- Job: the pin on which a patrol robot's rear axle beam rocks, 5 degrees each way.
- Datum: the fork's rear face; distances run forward along the pin.
- Fork: 66 long, with reamed 16 mm bores in both arms, from 0 to 11.9 and from 54.1 to 66.
- Beam between the arms: two bushes of 16.03 bore, from 12 to 29 and from 37 to 54. Total side play is 0.2 mm.
- The fork must not be squeezed, or the beam binds.
- The pin goes in from behind and must be removable with hand tools.
- An M5 set screw comes up through the fork's rear arm, 6 from the datum, and bears on the shank, so that the pin does not turn in the fork.
- Load: 1,000 N across the pin, three times the rear half of the robot's weight.
- Road splash and salt. 150 a year.

Half the load reaches each bush, about 14.5 mm from the middle of the nearer arm: 500 x 14.5 = 7.3 N m. On a 16 mm shank that is 18 MPa, so plain C45 is ample and the bushes set the diameter. It is turned between collet and centre, then zinc-plated against salt.

The shank is 15.96, which slides in both fork and bushes. It is 66.2 long, 0.2 more than the fork. The washer and M12 lock nut therefore tighten against the pin's own shoulder, and the arms stay free.

The threaded end is 20 long: 2.5 for the washer, 14.4 for the nut and about 3 to spare. A 9.4 mm relief behind the thread lies mostly under the washer.

The 22 x 5 head stops the pin at the rear face. Two milled flats, 18 apart, hold it while the nut is turned.

The set screw's point raises a burr, which on a round shank can jam in the fork's 0.04 mm of play when the pin is drawn out. The point therefore bears on a milled flat, 0.5 deep, 5.6 wide and 8 long, where the burr stays below the round. The flat runs from 2 to 10 ahead of the datum, so the bush, from 12 on, has the full shank. The pin goes in with this flat down. It lies a quarter turn from the head's flats, which then stand upright for a spanner from below.

CAD program (FreeCAD, mm):

```python
"""Pivot pin. z runs forward from the back of its head; the fork's rear face, the brief's datum, is at z = 5."""

import math
import FreeCAD as App
import Part
from FreeCAD import Vector


def tan(degrees):
    return math.tan(math.radians(degrees))


SIDES = (1, -1)  # of the head, along y
LEAD_IN = 0.5  # chamfer on the head's rim and the shank's end
PIVOT_D = 16
PIVOT_HEAD = (22, 5)
PIVOT_THREAD = 12
PIVOT_FLATS = 18
PIVOT_SET_FLAT = (6, 8, 0.5)  # under the fork's set screw: its middle from the datum, length and depth
CLEVIS = (66, 40, 55)


def section(*corners):
    """Half the section of a round piece, as (diameter, z)."""
    points = [Vector(0, d / 2, z) for d, z in corners]
    return Part.Face(Part.makePolygon(points + points[:1]))


def centre_hole(mouth, bore, end, way=1):
    """The corners of a 60 degree centre in the end that faces that way along z."""
    return (mouth, end), (bore, end - way * (mouth - bore) / 2 / tan(30))


PIVOT_L, PIVOT_SHANK, PIVOT_TIP, PIVOT_CENTRE = CLEVIS[0] + 0.2, PIVOT_D - 0.04, 20, 3.5  # the nut seats on the pin's shoulder and leaves the fork open

(head, under), shank = PIVOT_HEAD, PIVOT_SHANK
shoulder = under + PIVOT_L
tip = shoulder + PIVOT_TIP
pin = section(
    (0, 0),
    (head - 2 * LEAD_IN, 0), (head, LEAD_IN),
    (head, under), (shank, under),
    (shank, shoulder - LEAD_IN), (shank - 2 * LEAD_IN, shoulder),
    (9.4, shoulder), (9.4, shoulder + 3.15),
    (PIVOT_THREAD, shoulder + 3.15),
    (PIVOT_THREAD, tip - 1.2), (PIVOT_THREAD - 2 * 1.2, tip),
    *centre_hole(PIVOT_CENTRE, 0, tip),
).revolve(Vector(0, 0, 0), Vector(0, 0, 1), 360)

for s in SIDES:
    y = s * (PIVOT_FLATS / 2 + 2)
    pin = pin.cut(Part.makeBox(head, 4, under, Vector(-head / 2, y - 2, 0)))

# on the pin's underside, -x
pin = pin.cut(Part.makeBox(4, shank, PIVOT_SET_FLAT[1],
                           Vector(PIVOT_SET_FLAT[2] - shank / 2 - 4, -shank / 2,
                                  under + PIVOT_SET_FLAT[0] - PIVOT_SET_FLAT[1] / 2)))

result = pin.removeSplitter()
Part.show(result)
```
